Every second pole in a phase of a stepper motor needs a coil wound anticlockwise, seen from outside, and four such coils a motor make 2,000,000 a year. The insulated pole is about 5.1 mm wide and 24.3 mm long over its rounded ends; the coil may lie between 15.1 and 17.8 mm from the motor's axis, and the neighbouring pole, 45 degrees away, carries an equal coil, with a winding needle passing between them. It carries 1.7 A continuously with the motor screwed to a metal bracket (1.4 A without one), should give about 60 ampere-turns at no more than 0.35 ohm cold, and must start at the stack's rear end and finish at the front, where the wire goes on to the next pole.

Sixty ampere-turns at 1.7 A is about 35 turns. Starting at one end of the stack and finishing at the other adds half a turn, so the coil has 35 and a half, and no tail has to come back through the slot.

Copper wire of 0.4 mm, 0.414 over its enamel, is laid at a pitch of 0.43 mm. Five turns side by side take 2.6 mm along the pole with the step to the next layer, which fills the width given. Seven layers build up 3.01 mm and leave about 1.4 mm between neighbours for the needle.

A mean turn is 67 mm, so the coil holds 2.4 m of wire: 0.0172 × 2.4 / 0.1257 = 0.33 ohm. Thinner wire of 0.35 mm would give 0.43 ohm.

The needle winds it straight on to the pole, layer on layer, out and back. From the second layer on, a layer's first corner climbs on to the one below.

The model, in build123d:

```python
"""Anticlockwise coil. It begins at the rear and ends at the front.
The origin is 16.5 from the motor's axis, halfway along the stack; x points outward along the pole, and z to the motor's front."""

import math
from build123d import *

SHEET = 0.5
STATOR_SHEETS = 46
STACK = STATOR_SHEETS * SHEET
STEM_W = 3.6
LINER_T = 0.65  # on stems and pole ends: the thinnest wall that the mould fills
LINER_PLAY = 0.05
PLATE_T = LINER_T
ENAMELLED_D = 0.414
WIRE_PITCH = 0.43
LAYERS, LAYER_TURNS = 7, 5  # neighbours leave the needle 1.4
COIL_W, COIL_BUILD = (LAYER_TURNS + 1) * WIRE_PITCH, LAYERS * WIRE_PITCH
COIL_PLAY = 0.06  # a side, for the liners' draft
COIL_IN_W, COIL_IN_L, COIL_IN_R = STEM_W + 2 * (LINER_PLAY + LINER_T + COIL_PLAY), STACK + 2 * PLATE_T, PLATE_T
FIRST_STRAIGHT = 0.5


def winding():
    """The wire's way round a pole, by quarter turns: a straight's length, the radius of the corner after it, and the step along the pole in that corner."""
    quarters = []
    for layer in range(LAYERS):
        radius, step = COIL_IN_R + (layer + 0.5) * WIRE_PITCH, -WIRE_PITCH / 4 * (-1) ** layer
        laid = [(SHORT_SIDE, radius, step), (LONG_SIDE, radius, step)] * 2 * LAYER_TURNS
        laid[0] = (SHORT_SIDE + WIRE_PITCH, radius - WIRE_PITCH, step) if layer else (FIRST_STRAIGHT, radius, step)  # a layer's first corner climbs on to the one below
        quarters += laid
    return quarters + quarters[-2:-1]  # the half turn, whose long side leads straight on out of the slot


LONG_SIDE, SHORT_SIDE = COIL_IN_L - 2 * COIL_IN_R, COIL_IN_W - 2 * COIL_IN_R
COIL_START = Vector((COIL_W - WIRE_PITCH) / 2, SHORT_SIDE / 2 - FIRST_STRAIGHT, (COIL_IN_L + WIRE_PITCH) / 2)
COIL_END = Vector(COIL_START.X + sum(step for _, _, step in winding()), (COIL_IN_W - WIRE_PITCH) / 2 + COIL_BUILD, -LONG_SIDE / 2)


def make_clockwise_coil():
    """One wire, wound about x, clockwise as seen from the yoke, with its long sides along z. It begins at the front and ends at the rear."""
    at, ahead, inward = COIL_START, Vector(0, 1, 0), Vector(0, 0, -1)
    edges = []
    for straight, radius, step in winding():
        corner = at + ahead * straight
        end = corner + (ahead + inward) * radius + Vector(step, 0, 0)
        leg = math.sqrt(2 * radius ** 2 + step ** 2 / 2) - radius  # a corner is two arcs that meet without a kink
        first, second = corner + ahead * leg, end - inward * leg
        middle = (first + second) / 2
        edges += [Edge.make_line(at, corner), Edge.make_tangent_arc(corner, ahead, middle), Edge.make_tangent_arc(middle, second - first, end)]
        at, ahead, inward = end, inward, -ahead
    with BuildPart() as coil:
        with BuildSketch(Plane(COIL_START, z_dir=(0, 1, 0))):
            Circle(ENAMELLED_D / 2)
        sweep(path=Wire(edges + [Edge.make_line(at, COIL_END)]), clean=False)
    return coil.part


wound = make_clockwise_coil()
with BuildPart() as coil:
    mirror(wound, about=Plane.XY)

result = coil.part
```
